At the left rear corner of a cargo drone, and turned by half a turn at the right front, a leg has to be joined to a skid. The datum is the point where their axes meet. The skid is a level tube of 47.6 mm diameter that runs on both ways. The leg is a tube of 31.75 mm with a 0.9 mm wall; seen from the datum it rises toward the craft's middle, leaning 15° inward in the front view and 20° forward in the side view, and its end is 33 mm up its axis. An M4 bolt crosses the leg from side to side at 55 mm, square to both tubes. Another crosses the skid sideways. A level rubber pad, 30 x 48 mm, is fixed 32 mm below the datum. A hard landing pushes 650 N down the leg. The joint meets stones and mud and must be quick to replace; 48 a year.

Two tubes that meet at a compound angle, over a sole that must be level, would take several set-ups to mill. Printed in PA12 the angles are free, and the part is cheap enough to be the one that breaks on a stone.

A sleeve 55 mm across and 56 mm long holds the skid, with 3.5 mm of wall. From it a 42 mm square block rises along the leg to 70 mm, with 4.9 mm of wall at the thinnest. Both bores are 0.4 mm larger than their tubes, so the part slides on without reaming.

The leg stands on a shoulder in its bore. Its end has 87 mm² of metal, so 650 N presses with 7.5 MPa, and the bolt doesn't carry the landing. Below the shoulder a 26.75 mm hole opens into the skid's bore and lets the powder out.

The skid's bolt has flat seats 53 mm apart. A rectangular foot reaches down to the pad.

The part in build123d (millimetres):

```python
"""Mirrored skid tee."""

from functools import cache
from math import radians, tan
from build123d import *

LIFT = 12  # the rubber pad's underside lies this far below the level from which SKID_Z is counted
CLEAR = {3: 3.4, 4: 4.5, 5: 5.5, 6: 6.6, 8: 9.0}
SKID_X = 467
SKID_Z = 30
SKID_D = 47.625
LEG_Y = 420
LEG_LEAN, LEG_SPLAY = 15, 20
SHIN_D = 31.75
SHIN = (33, 200)
TEE_D, TEE_L, TEE_BLOCK, TEE_TOP, TEE_BOLT, SKID_BOLT_GRIP = 55, 56, 42, 70, 55, 53
SKID_PAD = (30, 48, 10)
UP = (0, 0, 1)
UNDER = (Align.CENTER, Align.CENTER, Align.MAX)
CUT = Mode.SUBTRACT
SIDES = (1, -1)


def at(point, way=UP, x_way=None):
    """A place whose z points the given way."""
    return Plane(origin=point, z_dir=way, x_dir=x_way).location


def holes(places, d, depth):
    """Cuts a hole down from each place."""
    with Locations(*places):
        Cylinder(d / 2, depth, align=UNDER, mode=CUT)


def across(y, z, side=1):
    """A place 100 out along x, looking away from the point (0, y, z)."""
    return at((100 * side, y, z), (side, 0, 0))


def sideways(half, z=0):
    """A place on each side of a tube, looking out along x."""
    return [at((s * half, 0, z), (s, 0, 0)) for s in SIDES]


LEG_WAY_UP = Vector(-tan(radians(LEG_LEAN)), -tan(radians(LEG_SPLAY)), 1).normalized()


def leg_axis(x, y):
    """Foot and direction of the leg at the corner with these signs."""
    return Vector(x * SKID_X, y * LEG_Y, SKID_Z), Vector(x * LEG_WAY_UP.X, y * LEG_WAY_UP.Y, LEG_WAY_UP.Z)


SOLE_Z = SKID_PAD[2] - LIFT


@cache
def make_skid_tee():
    """For the right rear leg, about the point where its axis meets the skid's; its sole is level."""
    way = leg_axis(1, 1)[1]
    leg = at((0, 0, 0), way, Vector(0, 1, 0) - way * way.Y)
    with BuildPart() as piece:
        with BuildSketch(Plane(leg)):
            RectangleRounded(TEE_BLOCK, TEE_BLOCK, 8)
        extrude(amount=TEE_TOP)
        Cylinder(TEE_D / 2, TEE_L, rotation=(90, 0, 0))
        Box(SKID_PAD[0] + 2, SKID_PAD[1] + 2, SKID_Z - SOLE_Z, align=UNDER)
        holes([at((0, 60, 0), (0, 1, 0))], SKID_D + 0.4, 120)
        holes([leg * Pos(0, 0, TEE_TOP)], SHIN_D + 0.4, TEE_TOP - SHIN[0])
        holes([leg * Pos(0, 0, SHIN[0])], SHIN_D - 5, SHIN[0])
        holes([leg * at((0, 30, TEE_BOLT), (0, 1, 0))], CLEAR[4], 60)
        holes(sideways(SKID_BOLT_GRIP / 2 + 5), 10, 5)
        holes([across(0, 0)], CLEAR[4], 200)
    return piece.part


with BuildPart() as piece:
    add(mirror(make_skid_tee(), Plane.YZ, mode=Mode.PRIVATE))

result = piece.part
```
